Ten times a year we need a lid for a robot's vacuum chamber. The chamber is 620 mm across its flats, with its four corners cut back 120 mm each way. Its top face has a 590 mm O-ring and four M8 threads on a 640 mm circle, on the diagonals.

Two optical sensors look down through the lid, 190 mm to the front and to the rear of its centre. Each needs a clear 50 mm view through a glass 70 mm across and 8 mm thick. A 95 mm clamp ring holds the glass by four M4 screws on an 83 mm circle, and the glass must not touch metal. The robot's highest point is 40 mm below the lid. Air presses on the outside at 0.1 MPa. The lid comes off for service with a lifting eye.

Air sets the thickness. A 25 mm plate of 6061-T6 over the 590 mm seal sees 1.24 × 0.1013 × (295/25)² = 17 MPa and sags about 0.5 mm, nothing against the 40 mm above the robot. Even doubled beside a view hole, the stress is low.

The lid is milled from plate to the chamber's outline. The underside stays plain because the O-ring lies in the chamber. The M8 heads are sunk and leave 11 mm under them, so M8 x 25 screws reach 14 mm into the chamber.

Each 50 mm view hole has a groove for 3 mm cord on top. It is cut 0.3 mm shallow, so the glass rides on the ring and stays off the metal. The M4 threads stop at 12 mm and the M10 eye thread in the centre at 18 mm; both are blind and open no path to the vacuum. At 24 kg the lid deserves that eye. The upper edges have a 2 mm chamfer.

The part in OpenSCAD (millimetres):

```openscad
// Transfer lid.

$fn = 96;

CLEAR = 9;      // M8
CAP_HEAD = 13;  // M8
M8_GRIP = 11;   // under the sunk head of an M8 x 25
GROOVE_DEPTH = 0.76;  // of the cord: 24% squeeze
GROOVE_WIDTH = 1.3;   // of the cord
GLASS_FLOAT = 0.3;
TRANSFER_HALF = 310;
TRANSFER_FACET = 190;
TRANSFER_LID_T = 25;
TRANSFER_LID_CHAMFER = 2;
TRANSFER_LID_CIRCLE = 640;
SIGHT_CIRCLE = 380;
SIGHTS = 2;
SIGHT_BORE = 50;
SIGHT_SCREW_CIRCLE = 83;
SIGHT_SEAL = [60, 3];  // mean diameter, cord
SIGHT_TAP = 12;  // depth
EYE_TAP = 18;    // depth
eps = 0.01;

// A bolt circle that starts half a pitch from the x axis: four holes lie on the diagonals, two on the y axis.
module bolt_circle(d, count) {
    for (k = [0 : count - 1]) {
        angle = (180 + 360 * k) / count;
        translate([d / 2 * cos(angle), d / 2 * sin(angle), 0])
            children();
    }
}

module bore(d, start, end) {
    translate([0, 0, start])
        cylinder(d = d, h = end - start);
}

// A clearance hole whose cap screw head lies on so much metal.
module counterbore(face, grip) {
    bore(CLEAR, -eps, face + eps);
    bore(CAP_HEAD + 1, grip, face + eps);
}

// An O-ring groove, down from the face; the air presses the ring against its inner wall.
module groove(seal, face) {
    size = seal[0];
    cord = seal[1];
    depth = GROOVE_DEPTH * cord;
    translate([0, 0, face - depth])
        linear_extrude(depth)
            difference() {
                circle(d = size + (2 * GROOVE_WIDTH - 1) * cord);
                circle(d = size - cord);
            }
}

module transfer_outline() {
    a = TRANSFER_HALF;
    b = TRANSFER_FACET;
    polygon([[a, -b], [a, b], [b, a], [-b, a], [-a, b], [-a, -b], [-b, -a], [b, -a]]);
}

module blank() {
    hull() {
        linear_extrude(TRANSFER_LID_T - TRANSFER_LID_CHAMFER)
            transfer_outline();
        linear_extrude(TRANSFER_LID_T)
            offset(delta = -TRANSFER_LID_CHAMFER)
                transfer_outline();
    }
}

difference() {
    blank();

    bolt_circle(TRANSFER_LID_CIRCLE, 4)
        counterbore(TRANSFER_LID_T, M8_GRIP);

    bolt_circle(SIGHT_CIRCLE, SIGHTS) {
        bore(SIGHT_BORE, -eps, TRANSFER_LID_T + eps);
        groove(SIGHT_SEAL, TRANSFER_LID_T + GLASS_FLOAT);
        bolt_circle(SIGHT_SCREW_CIRCLE, 4)
            bore(4, TRANSFER_LID_T - SIGHT_TAP, TRANSFER_LID_T + eps);
    }

    bore(10, TRANSFER_LID_T - EYE_TAP, TRANSFER_LID_T + eps);  // for a lifting eye
}
```
